At the tail of a mobile robot, a sheet-metal panel with the charging contacts needs something to stand on. The frame's main floor stops well short of it, to let an axle beam in from below. Please design the piece that fills in behind that beam.

It joins the rear face of an upright 8 mm steel plate, 276 mm wide, level with that plate's lower edge. From this face, the panel's front is 47 mm back, and nothing may pass it. The panel's two feet reach 29 mm in from there, between 72 and 133 mm either side of the middle. Their M5 nuts are 28 mm from the plate, at 85 and 120 mm either side, and the screws come from below. The feet must rest 4 mm above the plate's lower edge.

The load is the panel, a few kilograms, and the light push of the dock's brushes. Floors are wet-cleaned. We build 300 robots a year.

A flat shelf welded along one edge does this job. I cut it by laser from 4 mm S355 plate, which puts its top at the height that the feet need and suits welding to the upright plate.

It is 276 mm wide, the full width of that plate, so the weld runs its whole length. It stands out 43 mm, which stops 4 mm short of the panel's face and leaves room for the bend between face and feet. With so short an overhang and so light a load, it needs no flange or rib.

Four 5.5 mm holes take the M5 screws from below. Their centres are 15 mm from the free edge and at least 18 mm from the ends, ample for their heads. The two free corners have 4 mm radii, so they don't catch hands or cables. The welded edge stays square.

CAD program (OpenSCAD, mm):

```openscad
// Rear sill. Carries the charge panel. The origin is in the middle of the edge that is welded to the pivot plate.

$fn = 96;

LENGTH = 1050;
SHEET = 2;  // covers and liners; their flanges have an inside radius of one thickness
FOLD = 2 * SHEET;  // what a square bend takes of each leg
RECESS_D = 15;
PANEL_SCREWS = [for (x = [-120, -85, 85, 120]) [x, 34]];
RAIL_X = 263;
PLATE = 4;
RAIL_T = 8;
TUB_X = 130;  // inside of the tub
TUB_Y = 326;
WALL_X = TUB_X + PLATE;
REAR_SHIFT = TUB_Y - TUB_X;  // the upright plate stands as far behind the tub as the side rails stand beside it
PIVOT_PLATE_Y = REAR_SHIFT + RAIL_X - RAIL_T / 2;
SILL_X = WALL_X + PLATE;  // half width and half length of the robot's underside
SILL_Y = LENGTH / 2 - RECESS_D - FOLD;
CLEAR_5 = 5.5;  // clearance hole
CORNER_R = 4;

// Holes in a sketch.
module round_holes(spots, d) {
    for (p = spots)
        translate(p) circle(d = d);
}

root = PIVOT_PLATE_Y + RAIL_T;
depth = SILL_Y - root;

module outline() {
    hull() {
        translate([-SILL_X, 0]) square([2 * SILL_X, depth - CORNER_R]);
        for (side = [-1, 1])
            translate([side * (SILL_X - CORNER_R), depth - CORNER_R]) circle(r = CORNER_R);
    }
}

linear_extrude(height = PLATE)
    difference() {
        outline();
        round_holes([for (p = PANEL_SCREWS) [p[0], LENGTH / 2 - p[1] - root]], CLEAR_5);
    }
```
